The user of a texture gun picks the spray by turning this part until the wanted opening lies on the spray axis. It turns on an M5 stud 23.5 mm above that axis and is clamped against the gun's flat front, where a face seal in a groove of 19.5 mm outside diameter surrounds the outlet. A clip presses on its front near the lower edge, between 6.5 and 11 mm below the spray axis. From behind, a nozzle with a 60° cone, 3.2 mm at the tip and full to 12 mm, is pushed in by a 23 N spring; it must shut each opening and centre it. At least five openings are wanted, the largest 10 mm or more and the smallest 6.5 mm or less. Abrasive wet compound passes through; 6,000 a year.

Six holes, 11.1, 9.5, 7.9, 7.1, 6.4 and 5.6 mm, sit on the 23.5 mm radius that the stud fixes. Neighbours are then 23.5 mm apart, so none comes near the seal when another is in use.

The diameter is 67 mm. The lower edge then lies 10 mm below the spray axis, just past the seal groove's 9.75 mm, and the clip has 3.5 mm to press on.

Each hole has a 60° countersink 0.8 mm deep in the rear face. It matches the nozzle's cone and makes a seat in place of a sharp edge. The largest is 12 mm across, as wide as the cone is full.

Stainless 304 sheet, 2 mm thick, resists rust and grit. Blanking and piercing in one die keep holes and rim in register; the narrowest web, 4.4 mm, is over twice the thickness. The centre hole of 5.2 mm turns freely on the stud.

The model, in CadQuery:

```python
"""Orifice plate, built round the stud's axis from its front face: z points to the rear, x down to the spray axis."""

from math import cos, pi, radians, sin, tan
import cadquery as cq

PLATE_Z, PLATE_D, PLATE_T, PLATE_HOLE = 23.5, 67, 2, 5.2
ORIFICES = [11.1, 9.5, 7.9, 7.1, 6.4, 5.6]  # the first is in use
CONE, SEAT_DEPTH = 30, 0.8  # the nozzle's cone centres the orifice and shuts on its countersink
ORIFICE_PLACES = [(PLATE_Z * cos(2 * pi * k / len(ORIFICES)), PLATE_Z * sin(2 * pi * k / len(ORIFICES))) for k in range(len(ORIFICES))]

plate = cq.Workplane("XY").circle(PLATE_D / 2).circle(PLATE_HOLE / 2).extrude(PLATE_T)
for (x, y), d in zip(ORIFICE_PLACES, ORIFICES):
    plate = (
        plate.faces(">Z")
        .workplane(origin=(0, 0, PLATE_T))
        .moveTo(x, y)
        .cskHole(d, d + 2 * SEAT_DEPTH * tan(radians(CONE)), 2 * CONE)
    )

result = plate
```
